- Ties three posts together at the top of a small quadcopter and carries its battery.
- Datum: midway between the four motors, nose toward -y, millimetres; the underside is z = 0.
- Posts, 3.5 across with M2 screws: (±7.3, -29) and (0, 22.5).
- A camera lens, 9.5 across, rises through the plate's level on the centre line and reaches back to y = -23.5.
- A soft mount presses up from below on the centre line at about y = -20.
- The battery sits in an elastic loop, 8.6 long and centred on y = 0. Its opening is 9.3 by 1.0 unstretched. It slides on from the tail and must stay put.
- A receiver hangs below on tape, 6 by 9, centred on y = 11.4.
- Load: 45 N pressed down anywhere by hand, with no lasting bend.
- Yearly need: 600.

The plate is a beam of 51.5 mm between front and rear posts. With 45 N at mid-span and a waist 9.9 mm wide, 1.2 mm of thickness gives 45 × 51.5/4 × 6 / (9.9 × 1.2²) = 244 MPa, about half the yield of 7075-T6. Sheet of 0.8 mm would reach 549 MPa and stay bent.

The nose is a fork with a 10.2 mm gap, so the lens has 0.35 mm on each side. The waist is 9.2 mm long for the 8.6 mm loop. A wide shoulder stops the loop in front, and a barb of about 0.65 mm on each side holds it from behind; the loop stretches over these as it comes from the tail.

It is drilled and routed from sheet, then tumbled and anodised. The waist's inside corners have 1 mm radius, which a 1.6 mm cutter can follow.

CAD program (CadQuery, mm):

```python
"""Top plate."""

import cadquery as cq

POST_X, POST_FRONT, POST_REAR = 7.3, -29, 22.5
POSTS = [(-POST_X, POST_FRONT), (POST_X, POST_FRONT), (0, POST_REAR)]
M2_CLEAR = 2.1
TOP_T = 1.2
EAR_R = 2.2
NOTCH_END, NOTCH_R = -22.8, 4
WAIST_W, WAIST_BARB = 9.9, 0.7  # seat of the battery holder and the barbs behind it
HOLDER_L = 8.6


def both_sides(corners):
    """Corners of the +x half, from front to rear, completed by their mirror images."""
    return corners + [(-x, y, radius) for x, y, radius in reversed(corners) if x]


inner, outer, tip = POST_X - EAR_R, POST_X + EAR_R + 0.2, POST_FRONT - EAR_R
seat, shoulder = WAIST_W / 2, -HOLDER_L / 2 - 0.3
corners = both_sides([(inner, NOTCH_END, NOTCH_R), (inner, tip, 2), (outer, tip, 2), (5.1, -7.6, 3), (7.1, shoulder, 0.4),
                      (seat, shoulder, 1), (seat, -shoulder, 1), (seat + WAIST_BARB, 0.6 - shoulder, 0.3),
                      (4.4, 9, 8), (seat, 14.4, 8), (1.7, POST_REAR + EAR_R, 2)])

plate = cq.Workplane("XY").polyline([corner[:2] for corner in corners]).close().extrude(TOP_T)
for x, y, radius in corners:
    plate = plate.edges(cq.selectors.NearestToPointSelector((x, y, TOP_T / 2))).fillet(radius)

result = plate.faces(">Z").workplane(origin=(0, 0, 0)).pushPoints(POSTS).hole(M2_CLEAR)
```
